- Carries the two windings of a small 66 kHz supply transformer, and holds it on a circuit board.
- Datum: board surface below the coil's axis, z up, mm. The axis is upright.
- Core: two ferrite E halves meeting at z 8.6. Middle leg 4.5 x 4.5; window 11.6 wide in x and 11.8 high. The whole core is 4.5 deep in y and its underside is at z 0.5.
- Windings: 10 long, up to 10.3 square outside. One ends on the pins at negative y, the other at positive y.
- Board: four holes of 1.3, 8 apart in x and 12 in y, for 1 mm pins that reach 3 below the surface.
- Wire ends are wrapped round the pins above the board and soldered.
- Both windings belong to circuits at mains potential; no safety barrier is needed between them.
- 40,000 a year.

Soldering heats the pins right where they are held, so I choose glass-filled PBT and mould it round them. Two slides form the winding room and the core forms the bore.

The bobbin is 11.6 mm high with 0.8 mm flanges. That leaves 10 mm for wire and 0.2 mm of play in the ferrite window. The flanges are 11.2 mm square, 0.2 mm a side inside the outer legs. The bore tapers from 4.9 to about 4.7 mm, so the 4.5 mm leg enters even at the narrow end. Round it is a tube 6.5 mm square with rounded corners, easy on the wire.

Four posts, 3.2 mm square, bring the pins down on either side of the core. They stop 0.8 mm above the board, which leaves bare pin for the wraps. Two small feet between the posts rest on the board instead and set the height. Each pin has 2.2 mm of its length in plastic.

CAD program (build123d, mm):

```python
"""Bobbin. The origin is the middle of the coil, 8.6 above the board surface; z is up."""

from build123d import *

WALL = 2
DRAFT = 0.5
RIM = 1.1
TAIL = 3
PIN_D = 1
PIN_L = 6
FLYBACK_PINS = (8, 12)
FLYBACK_Z = 8.6
BOBBIN_BORE, BOBBIN_TUBE, BOBBIN_FLANGE, BOBBIN_H, BOBBIN_T, PIN_POST, STANDOFF = 4.9, 6.5, 11.2, 11.6, 0.8, 3.2, 0.8
SIDES = (1, -1)
ON_FLOOR = (Align.CENTER, Align.CENTER, Align.MIN)
CUT = Mode.SUBTRACT


def level(root, tip):
    return Plane((0, 0, root), x_dir=(1, 0, 0), z_dir=(0, 0, tip - root))


class Block(BasePartObject):
    """A rectangular boss or pocket, drafted from its root to its tip."""

    def __init__(self, width, height, root, tip, bevel=0, radius=0, mode=Mode.ADD):
        with BuildPart() as block:
            with BuildSketch() as outline:
                Rectangle(width, height)
                if bevel:
                    chamfer(outline.vertices(), bevel)
                if radius:
                    fillet(outline.vertices(), radius)
            extrude(amount=abs(tip - root), taper=DRAFT)
        super().__init__(level(root, tip) * block.part, mode=mode)


with BuildPart() as bobbin:
    with BuildSketch():
        RectangleRounded(BOBBIN_TUBE, BOBBIN_TUBE, BOBBIN_T)
    extrude(amount=BOBBIN_H / 2, both=True)
    with Locations(*[(0, 0, s * (BOBBIN_H - BOBBIN_T) / 2) for s in SIDES]):
        Box(BOBBIN_FLANGE, BOBBIN_FLANGE, BOBBIN_T)
    with GridLocations(*FLYBACK_PINS, 2, 2):
        Block(PIN_POST, PIN_POST, BOBBIN_T - BOBBIN_H / 2, STANDOFF - FLYBACK_Z)
    with GridLocations(1, BOBBIN_FLANGE - PIN_POST, 1, 2):
        Block(WALL, RIM, -BOBBIN_H / 2, -FLYBACK_Z)
    Block(BOBBIN_BORE, BOBBIN_BORE, BOBBIN_H / 2, -BOBBIN_H / 2, mode=CUT)
    with GridLocations(*FLYBACK_PINS, 2, 2), Locations((0, 0, -FLYBACK_Z)):
        Cylinder(PIN_D / 2, PIN_L - TAIL, align=ON_FLOOR, mode=CUT)

result = bobbin.part
```
